The pushing rod of a servo welding gun, 38 mm thick, leaves its actuator through this part, which has to guide it over a 130 mm stroke at 250 mm/s and keep weld spatter out. It closes the lower end of an actuator housing 110 × 116 mm with an 84 mm bore, whose M8 threads stand at (±42, ±44) from the rod's axis, and which has 8 mm locating pins, 11 mm proud, on a 106 mm circle at 30 and 210°, seen from below. It also holds the lower ends of two 10 mm guide rods at (±33, 0), which stop the rod from turning against about 7 N m. 1,500 a year.

Sliding and sealing are left to bought parts: a self-lubricating bronze bush, 38 × 44 × 36 mm, and a wiper, 38 × 48 × 7, with a brass lip against spatter. The block only has to hold them in line, so I mill it from 6061-T6 plate and anodise it.

- Bush, a 5 mm land and wiper add up to 48 mm, the block's thickness. The land's bore is 40 mm, clear of the rod.
- The wiper sits at the outer end, so spatter is scraped off before it reaches the bush.
- The outline matches the housing, 110 × 116 mm.
- Guide rods are pressed into reamed holes 13 mm deep. Each takes 7 / 0.066, about 110 N.
- Four M8 screws pass right through. Two reamed holes, 11 mm deep, fit the locating pins and put the bush on the screw's axis.

Two M6 threads are tapped into one side.

CAD program (CadQuery, mm):

```python
"""Rod guide."""

import math
import cadquery as cq

PITCH = {3: 0.5, 4: 0.7, 5: 0.8, 6: 1, 8: 1.25, 10: 1.5, 12: 1.75, 16: 2, 36: 2}  # ISO 261; M36 is fine
CLEARANCE = {3: 3.4, 4: 4.5, 5: 5.5, 6: 6.6, 8: 9, 10: 11, 12: 13.5, 16: 17.5}  # ISO 273


def polar(radius, angle):
    return radius * math.cos(math.radians(angle)), radius * math.sin(math.radians(angle))


def at_angles(d, angles):
    return [polar(d / 2, angle) for angle in angles]


def ring(count, d, start=0):
    return at_angles(d, [start + 360 * k / count for k in range(count)])


def grid(xs, ys):
    return [(x, y) for x in xs for y in ys]


ACTUATOR_LOW = -198
ACTUATOR_WIDTH, ACTUATOR_DEPTH, ACTUATOR_CORNER_R = 110, 116, 3
ACTUATOR_CORNERS = grid([-42, 42], [-44, 44])
GUIDE_LOW, GUIDE_ROD_OUT, GUIDE_ROD_D = -246, 33, 10
GUIDE_BUSH_OUTSIDE, GUIDE_BUSH_WIDTH = 44, 36
ROD_SCRAPER_OUTSIDE, ROD_SCRAPER_WIDTH = 48, 7


def revolved(profile):
    """A body of revolution about z, through (diameter, z)."""
    points = [(d / 2, z) for d, z in profile]
    return cq.Workplane("XZ").polyline(points).close().revolve(360, (0, 0, 0), (0, 1, 0))


def reamed(d, depth):
    """A blind hole with its drill point, down from the origin."""
    return revolved([(0, 0), (d, 0), (d, -depth), (0, -depth - 0.3 * d)])


def tapped(m, depth):
    """A blind thread with its core hole, down from the origin."""
    core, floor = round(m - PITCH[m] + 0.01, 1), -depth - 2 * PITCH[m]
    return revolved([(0, 0), (m, 0), (m, -depth), (core, -depth), (core, floor), (0, floor - 0.3 * core)])


def placed(tool, face, spots):
    """The tool at each spot of the face."""
    return face.pushPoints(spots).eachpoint(lambda loc: tool.val().moved(loc), True)


GUIDE_ROD_SPOTS = ring(2, 2 * GUIDE_ROD_OUT)
DOWEL_SPOTS = ring(2, 106, -30)

low = GUIDE_LOW
high = ACTUATOR_LOW
scraper_floor = low + ROD_SCRAPER_WIDTH
bush_floor = high - GUIDE_BUSH_WIDTH

# Seats of the scraper and the bush, with their leads
bore = revolved([
    (0, low),
    (ROD_SCRAPER_OUTSIDE + 2, low),
    (ROD_SCRAPER_OUTSIDE, low + 1),
    (ROD_SCRAPER_OUTSIDE, scraper_floor),
    (40, scraper_floor),
    (40, bush_floor),
    (GUIDE_BUSH_OUTSIDE, bush_floor),
    (GUIDE_BUSH_OUTSIDE, high - 0.5),
    (GUIDE_BUSH_OUTSIDE + 1, high),
    (0, high),
])

top = cq.Workplane("XY", origin=(0, 0, high))
front = cq.Workplane("XZ", origin=(0, -ACTUATOR_DEPTH / 2, (low + high) / 2))

plate = (
    cq.Workplane("XY", origin=(0, 0, low))
    .rect(ACTUATOR_WIDTH, ACTUATOR_DEPTH)
    .extrude(high - low)
    .edges("|Z")
    .fillet(ACTUATOR_CORNER_R)
    .faces(">Z")
    .workplane(origin=(0, 0, high))
    .pushPoints(ACTUATOR_CORNERS)
    .hole(CLEARANCE[8])
    .cut(bore)
    .cut(placed(reamed(GUIDE_ROD_D, 13), top, GUIDE_ROD_SPOTS))
    .cut(placed(tapped(6, 10), front, grid([-25, 25], [0])))
    .cut(placed(reamed(8, 11), top, DOWEL_SPOTS))
)

result = plate
```
